Each finger of a prosthetic hand hinges on one of these, plugged into the palm; 200 are needed a year. From the hinge axis, with X toward the finger, Y to the back of the hand and Z to the thumb, the palm offers a socket from X −10 to −23, 13.4 mm wide, from Y +5 to −7.7, with 3 mm corners, and an M3 screw through its roof at X −17; the room in front is 19.2 mm wide. The finger's crowned tongue, 12.2 mm wide and 7.8 mm in radius, turns from 0 to 90 degrees on a 6 mm pin, 18 mm long, that must stand still here, beside a return spring with a 0.7 mm leg reaching 8.5 mm back at Y 5.75, Z 0.2; a 0.6 mm tendon runs to 7.2 mm under the pin, at Z 2, onto a sheave 15.6 mm across and 2.4 mm wide that turns on the pin, from a point that wanders 3.5 mm about X −23, Y −5.6, and a knock of 50 N lands 88.7 mm out on the straight finger.

The knock sets the shape: 50 × 88.7 = 4.4 N m must end on a stop. The head is 10.6 mm in radius but only 18 mm wide, so the socket's rim meets the finger about 9 mm from the pin, with some 490 N.

The block is ABS, printed solid on its back so that the layers run along the two cheeks. They are 2.6 mm thick, and the pin presses them with 490 / (2 × 6 × 2.6) = 16 MPa. Their bore is reamed to 5.97 mm to grip the pin, with a lead-in on one side.

Behind is a tenon 13 mm wide, 12.5 mm deep and 12 mm long. Its flat back lies on the socket's roof and takes an insert for the screw. A pocket holds the spring's leg. The tendon's way widens from about 4.5 to about 8.2 mm toward the palm, so the wandering cord doesn't rub.

CAD program (OpenSCAD, mm):

```openscad
/* Knuckle. */

$fn = 96;
EPS = 0.01;

PLAY = 0.3;  // beside a printed face that moves
PRESS_FIT = 0.03;  // a pin in reamed ABS; a knurl or a closed end keeps it there
LEAD_IN = 0.4;
INSERT_D = 4;
INSERT_HOLE_L = 5.5;
FAR = 15;  // past the skin of any link
TENDON_D = 0.6;  // the fingers' tendons, of braided polyethylene
CHEEK_PLAY = 0.4;
SPOOL_PLAY = 0.2;
FLANGE_W = 0.5;
CORD_PLAY = 0.2;

// Fork
TONGUE = 7.8;
CHEEK = 6.4;
CROWN = 1.2;
WIDTH = 12.2;
SLOT = 6.8;
PIN = 18;
PIN_D = 6;

// Spool
ARM = 7.2;
RIM = 15.6;

// Spring
WIRE = 0.7;
OUTER = 12.2;
TURNS = 4;
COIL_GAP = 0.02;
FIXED_LEG = 8.5;
LEG_PLAY = 0.5;

// Hinge
TRAVEL = 90;
BENT = 90;

KNUCKLE_R = 10.6;  // deeper than wide, which gives the straight stop its lever
KNUCKLE_W = PIN;
KNUCKLE_L = 10;
TENON_W = 13;
TENON_L = 12;
TENON_FLAT = 5;
TENON_DEPTH = 12.5;
TENON_CORNER = 3;
KNUCKLE_SCREW_X = -KNUCKLE_L - TENON_L + 5;
FUNNEL_END = [-5.6, 0];
FUNNEL_D = [2.4, 8.5];

CHEEK_BORE = PIN_D - PRESS_FIT;
GROOVE_W = 2 * TENDON_D + CORD_PLAY;  // for two strands side by side
SHEAVE_W = GROOVE_W + 2 * FLANGE_W;
SHEAVE_Z = SLOT / 2 - SPOOL_PLAY - SHEAVE_W / 2;
COIL_Z = -(SPOOL_PLAY + SHEAVE_W) / 2;
// From the middle of the coil to its fixed leg, which lies beside the sheave.
LEG_Z = (TURNS + BENT / 360) * (WIRE + COIL_GAP) / 2;
// Where the tendon meets the sheave.
UNDER_SHEAVE = [0, -ARM, SHEAVE_Z];


// A straight way for a cord, which widens toward its end.
module pipe(start, end, diameter, widened) {
    run = end - start;
    translate(start)
        rotate([0, acos(run.z / norm(run)), atan2(run.y, run.x)])
            cylinder(h = norm(run), d1 = diameter, d2 = widened);
}

// A crowned roller about the pin: a tongue, or the socket for it.
module barrel(radius, width, crown) {
    bow = (pow(width / 2, 2) + pow(crown, 2)) / (2 * crown);
    steps = 16;
    rotate_extrude()
        polygon([
            [0, width / 2],
            [0, -width / 2],
            for (i = [-steps:steps])
                let (z = width / 2 * i / steps)
                    [radius - bow + sqrt(bow * bow - z * z), z]
        ]);
}

// What the other link sweeps: from the straight stop on the back to the mitre on the palm side.
module sector() {
    mitre = FAR * tan(TRAVEL / 2);
    polygon([[0, 0], [-mitre, -FAR], [FAR, -FAR], [FAR, FAR], [0, FAR]]);
}

// Right through, with a lead-in on the side that the pin comes from.
module pin_bore(diameter, face_z) {
    r = diameter / 2;
    rotate_extrude()
        polygon([
            [0, -FAR], [r, -FAR], [r, face_z - LEAD_IN],
            [r + LEAD_IN, face_z], [r + LEAD_IN, FAR], [0, FAR]
        ]);
}

// Leaves a socket with two cheeks at the end of a link, and a pocket for the spring's fixed leg.
// The socket's rim is the straight stop.
module fork_cutter() {
    seat = OUTER / 2;
    reach = FIXED_LEG + LEG_PLAY;
    drop = seat - WIRE - LEG_PLAY;

    difference() {
        linear_extrude(2 * FAR, center = true) sector();
        cylinder(r = CHEEK, h = 3 * FAR, center = true);
    }
    linear_extrude(WIDTH + 2 * PLAY, center = true) sector();
    barrel(TONGUE + CHEEK_PLAY, WIDTH + 2 * PLAY, CROWN);

    translate([0, 0, SHEAVE_Z])
        linear_extrude(SHEAVE_W + 2 * PLAY, center = true) {
            circle(RIM / 2 + PLAY);
            rotate(-TRAVEL)
                translate([0, -ARM - TENDON_D])
                    square([FAR, ARM + TENDON_D]);
        }

    translate([0, 0, COIL_Z + LEG_Z])
        linear_extrude(WIRE + 2 * LEG_PLAY, center = true)
            polygon([[0, seat], [-reach, seat], [-reach, drop], [drop - reach, 0], [0, 0]]);

    pin_bore(CHEEK_BORE, PIN / 2);
}

// Its back lies on the socket's roof, and takes the screw.
module tenon_section() {
    translate([TENON_FLAT - TENON_DEPTH, -TENON_W / 2])
        offset(r = TENON_CORNER)
            offset(delta = -TENON_CORNER)
                square([TENON_DEPTH, TENON_W]);
}

module tenon() {
    translate([-KNUCKLE_L - TENON_L, 0, 0])
        rotate([90, 0, 90])
            hull() {
                linear_extrude(TENON_L)
                    offset(delta = -LEAD_IN) tenon_section();
                translate([0, 0, LEAD_IN])
                    linear_extrude(TENON_L - LEAD_IN + EPS) tenon_section();
            }
}

// A round bar with a domed end, flattened on both sides.
module head() {
    intersection() {
        rotate([0, 90, 0])
            rotate_extrude()
                polygon([
                    [0, -KNUCKLE_L],
                    [KNUCKLE_R, -KNUCKLE_L],
                    for (i = [0:24])
                        KNUCKLE_R * [cos(i * 90 / 24), sin(i * 90 / 24)]
                ]);
        cube([4 * FAR, 2 * FAR, KNUCKLE_W], center = true);
    }
}

module knuckle() {
    difference() {
        union() {
            head();
            tenon();
        }
        fork_cutter();
        pipe(UNDER_SHEAVE,
             [-KNUCKLE_L - TENON_L - 1, FUNNEL_END[0], FUNNEL_END[1]],
             FUNNEL_D[0], FUNNEL_D[1]);
        translate([KNUCKLE_SCREW_X, TENON_FLAT + EPS, 0])
            rotate([90, 0, 0])
                cylinder(d = INSERT_D, h = INSERT_HOLE_L + EPS);
    }
}

knuckle();
```
